Design the piece that closes the outer end of a drive wheel and carries the gearbox's torque into the hub: 30 N m at peak, either way. It turns with the wheel, indoors in dust.

Everything is measured from the hub's outer end face. The aluminium hub has a bore of 84.97 mm and six M5 threads on a 103 mm circle. The tyre's 120 mm bore starts flush with this face, and the tyre must not creep outward. In the hub's bore, a bearing's outer ring ends 8.5 mm deep; a shim of about 0.5 mm, picked at assembly, lies on it, and your part must press on that. The gearbox's output flange is flush with the face. It has a 13.96 mm boss standing 3 mm proud, and four M5 threads on a 26 mm circle.

Keep off what stands still: a retaining ring whose lugs reach 38.8 mm from the axis, from 8.5 to 6 mm deep, and a spindle of 65 mm ending 1 mm deep. Quantity is 300 a year.

All the interfaces are round and share one axis, so this is a turned part in 6061-T6. Spigot and centre bore are cut in one chucking, which keeps gearbox and hub in line.

A 5 mm disc joins the two screw circles. The inner one is the harder case: 30 N m at 13 mm radius is 2.3 kN, and four M5 screws at about 5 kN each hold 3 kN by friction at 0.15. The outer six have four times the radius. All ten holes are 5.5, and the 14 mm bore fits over the gearbox's boss.

The spigot is 8 long, so it meets the 0.5 shim on the bearing ring; the picked shim sets the squeeze, and the spigot needs no fine length tolerance. Its outside is 84.93, 0.04 under the hub's bore. Its inside is 80, which passes the fixed lugs with 1.2 mm to spare. The disc is 124 across and so covers the tyre's edge by 2 mm all round.

CAD program (OpenSCAD, mm):

```openscad
// Hub cap.
// Takes the reducer's torque to the hub; its spigot clamps the bearings' outer rings through a shim.
// The hub's outer end face is at z = 55.5 here, and z points out of the wheel.

$fn = 180;

CLEAR = 5.5;  // M5, ISO 273 medium
LEAD_IN = 0.5;  // chamfer on bores and spigots
SLIP = 0.04;  // play of a pilot or running fit, off the shaft
WHEEL_W = 45;
TRACK = 480;
ROCKER_X = 207;
HUB_BEARING = [65, 85, 10];
HUB_BEARING_Z = [21, 37];
SHOULDER_BORE = 80;  // of hub, shim and cap, where they bear on the outer rings; shim and cap turn round the circlip's lugs
HUB_PRESS = 0.03;
HUB_SHIM = 0.5;  // the shim is picked to nip the outer rings by 0.05
HUB_Z = [TRACK / 2 - WHEEL_W / 2 - ROCKER_X, TRACK / 2 + WHEEL_W / 2 - ROCKER_X];
CAP_T = 5;
CAP_PCD = 103;
TYRE_SHOULDER = [124, 3];
OUTPUT_PCD = 26;
OUTPUT_PILOT = 14;

eps = 0.01;

module ring(pcd, count, z = 0, start = 0) {
    for (k = [0 : count - 1])
        rotate([0, 0, start + 360 * k / count])
            translate([pcd / 2, 0, z])
                children();
}

module hole(d, depth) {
    translate([0, 0, -depth - eps])
        cylinder(d = d, h = depth + 2 * eps);
}

module hub_cap() {
    spigot = HUB_BEARING[1] - HUB_PRESS - SLIP;
    nose = HUB_BEARING_Z[1] + HUB_BEARING[2] + HUB_SHIM;
    face = HUB_Z[1];
    top = HUB_Z[1] + CAP_T;

    difference() {
        rotate_extrude()
            polygon([
                [OUTPUT_PILOT / 2, face + LEAD_IN],
                [OUTPUT_PILOT / 2 + LEAD_IN, face],
                [SHOULDER_BORE / 2, face],
                [SHOULDER_BORE / 2, nose],
                [spigot / 2 - LEAD_IN, nose],
                [spigot / 2, nose + LEAD_IN],
                [spigot / 2, face],
                [TYRE_SHOULDER[0] / 2, face],
                [TYRE_SHOULDER[0] / 2, top - 1],
                [TYRE_SHOULDER[0] / 2 - 1, top],
                [OUTPUT_PILOT / 2, top]
            ]);
        ring(CAP_PCD, 6, top) hole(CLEAR, CAP_T);
        ring(OUTPUT_PCD, 4, top) hole(CLEAR, CAP_T);
    }
}

hub_cap();
```
